Two water shut-off valves sit just inside a machine's rear panel, each gripping a plastic tube stub that comes through it. The stubs must not carry the valves: design a support.

Datum: the panel's inner face, the midline between the valves, and the valves' underside. The stubs are at x ±25, 15 mm up. Each valve body is 30 wide and covers 30 to 62 mm from the panel; its inner port ends at 78. The M4 threads in their undersides are at (−34, 36), (−16, 56), (16, 36) and (34, 56), x to the right from inside. Each valve settles on its stub before it is screwed down.

The panel is 12 mm plastic, with 6.6 mm holes for M5 screws from outside at x ±28, 18 down. A drain box begins at x 50.

The valves weigh 170 g each; tightening tube nuts adds 50 N down at the inner ports. Drips are likely. 150 a year.

The stubs are relieved only if the support hardly moves. It is an angle of 3 mm stainless 304, laser cut and bent once, 86 mm wide, with a 64 mm shelf under both valve bodies.

With 50 N at the inner ports, 75 mm from the leg, the shelf bends about 50 × 75³ / (3 × 193,000 × 86 × 3³ / 12) = 0.2 mm. The leg, held 18 mm down and bearing at its foot, turns by about 50 × 75 × (18 + 32 / 3) / (193,000 × 86 × 3³ / 12) = 0.003 rad, which lowers the ports by another 0.2 mm: 0.4 mm in all. Sheet half as thick would give eight times that, and the stubs would carry more.

The leg is 50 mm long and bears on the panel 32 mm below its screws. With the valves' own 3.3 N at 46 mm, that keeps their pull to (50 × 78 + 3.3 × 46) / 32 = 127 N for the pair.

The valves' M4 screws pass through 5.5 mm holes. The 0.75 mm of play each way lets each valve settle on its stub first. For height, the M5 screws have 0.8 mm of play in the panel's holes: the shelf is raised until it touches the valves, and only then are these screws tightened, over wide washers.

Two 6.4 mm holes in the leg take self-clinching M5 nuts of hardened stainless, as softer ones don't clinch into 304, so the panel screws are tightened from outside with nothing to hold inside.

CAD program (FreeCAD, mm):

```python
"""Inlet bracket. Carries both water valves on the rear panel, to relieve their stubs. Wide holes let the valves find the stubs before they are screwed down.
The origin is the brief's datum; y points out through the panel, so the valves lie at negative y."""

import math

import FreeCAD as App
import Part
from FreeCAD import Vector

CLEAR = {3: 3.4, 4: 4.5, 5: 5.5, 6: 6.6, 8: 9, 12: 12.5, 16: 16.5, 20: 20.5, 25: 25.5, 30: 30.5}
DOWN = Vector(0, 0, -1)
FRONT = Vector(0, -1, 0)
SIDES = (-1, 1)
PP = 12
TUBE = 25
REAR_POST_Y = 735.5
FRAME_BACK = REAR_POST_Y + TUBE / 2
UNION_GRIP = 14
BASE_DEPTH = FRAME_BACK + PP
INLET_X = (-165, -125, -45, 5)
STUB_IN = 40
INLET_VALVE_L = 64
INLET_VALVE_Y, INLET_VALVE_FEET = BASE_DEPTH + UNION_GRIP - STUB_IN, [(s * 9, INLET_VALVE_L / 2 + s * 10) for s in SIDES]  # its rear end; two M4 in its base
SHELF_X = sum(INLET_X[2:]) / 2
SHELF_W = 86
SHELF_L = 64
SHELF_LEG = 50
SHELF_T = 3
SHELF_SCREWS = [(s * 28, -18) for s in SIDES]
CLINCH_HOLE = {3: 4.2, 4: 5.4, 5: 6.4}


def folded(length, leg, thickness, x):
    """The section of a sheet at x, bent at an inside radius of one thickness."""
    t = thickness
    c = -2 * t  # centre of the bend, in y and z
    outer = c + 2 * t * math.sqrt(0.5)
    inner = c + t * math.sqrt(0.5)

    def line(a, b):
        return Part.makeLine(Vector(x, *a), Vector(x, *b))

    def arc(a, b, d):
        return Part.Arc(Vector(x, *a), Vector(x, *b), Vector(x, *d)).toShape()

    return Part.Face(Part.Wire([
        line((-length, 0), (c, 0)),
        arc((c, 0), (outer, outer), (0, c)),
        line((0, c), (0, -leg)),
        line((0, -leg), (-t, -leg)),
        line((-t, -leg), (-t, c)),
        arc((-t, c), (inner, inner), (c, -t)),
        line((c, -t), (-length, -t)),
        line((-length, -t), (-length, 0)),
    ]))


def drill(shape, diameter, depth, starts, way):
    return shape.cut([Part.makeCylinder(diameter / 2, depth, p, way) for p in starts])


INLET_VALVE_SCREWS = [(middle + x - SHELF_X, INLET_VALVE_Y - along - FRAME_BACK) for middle in INLET_X[2:] for x, along in INLET_VALVE_FEET]

t = SHELF_T
bracket = folded(SHELF_L, SHELF_LEG, t, -SHELF_W / 2).extrude(Vector(SHELF_W, 0, 0))
bracket = drill(bracket, CLEAR[5], t, [Vector(x, y, 0) for x, y in INLET_VALVE_SCREWS], DOWN)
bracket = drill(bracket, CLINCH_HOLE[5], t, [Vector(x, 0, z) for x, z in SHELF_SCREWS], FRONT)

result = bracket
Part.show(result)
```
